- Keeps dust out of the joint between a rover's belly and its removable battery case.
- Datum: middle of the joint; x across, y along.
- Above: a flat roof 136 mm wide, between end walls 204 mm apart with 1.5 mm corner radii.
- Below: the case's flange, 136 x 200 mm, round an opening of 117 x 171 mm with 3.5 mm corners.
- Four M4 screws at x = ±45, y = ±94.5 close the joint. Each passes a rigid stop, 7.2 mm across, that holds the faces 2 mm apart.
- The flange is thin plastic and must not bow between screws.
- The case is opened for service and closed again on the same seal. Indoor use, no water pressure.
- Yearly need: 300.

The stops fix the closed gap at 2 mm, so the seal only has to be thicker than that and soft enough not to bow the flange. Closed-cell foam 3 mm thick is squeezed by a third and recovers when the case comes off. It is cut from sheet, which needs no tool.

The outline is 134 x 200 mm, 1 mm inside the flange on each long side. The inside follows the case's opening, which leaves 8.5 mm of foam along the sides and 14.5 mm at the ends.

Round holes for the stops would leave only 1.7 mm of foam at the outer edge, and that would tear. I therefore run 7.6 mm slots out to the ends. Inside each stop 5.2 mm of foam still seals without a break.

CAD program (OpenSCAD, mm):

```openscad
// Battery gasket.

$fn = 96;

FOAM_T = 3;
STOP_R = 3.6;
STOP_PLAY = 0.2;
HULL_W = 136;
CASE_W = 122;
CASE_L = 176;
CASE_WALL = 2.5;
CASE_R = 6;
CASE_FLANGE_L = 200;
CASE_SCREWS = [for (y = [-94.5, 94.5], x = [-45, 45]) [x, y]];

module rounded_rectangle(w, l, r) {
    offset(r = r)
        square([w - 2 * r, l - 2 * r], center = true);
}

// Slot centred on the flange's end, with its inner arc around the screw
module stop_slot(x, y) {
    hull()
        for (end_y = [y, sign(y) * CASE_FLANGE_L - y])
            translate([x, end_y])
                circle(r = STOP_R + STOP_PLAY);
}

module gasket() {
    linear_extrude(height = FOAM_T)
        difference() {
            rounded_rectangle(HULL_W - 2, CASE_FLANGE_L, CASE_R);
            rounded_rectangle(CASE_W - 2 * CASE_WALL, CASE_L - 2 * CASE_WALL, CASE_R - CASE_WALL);
            for (p = CASE_SCREWS)
                stop_slot(p[0], p[1]);
        }
}

gasket();
```
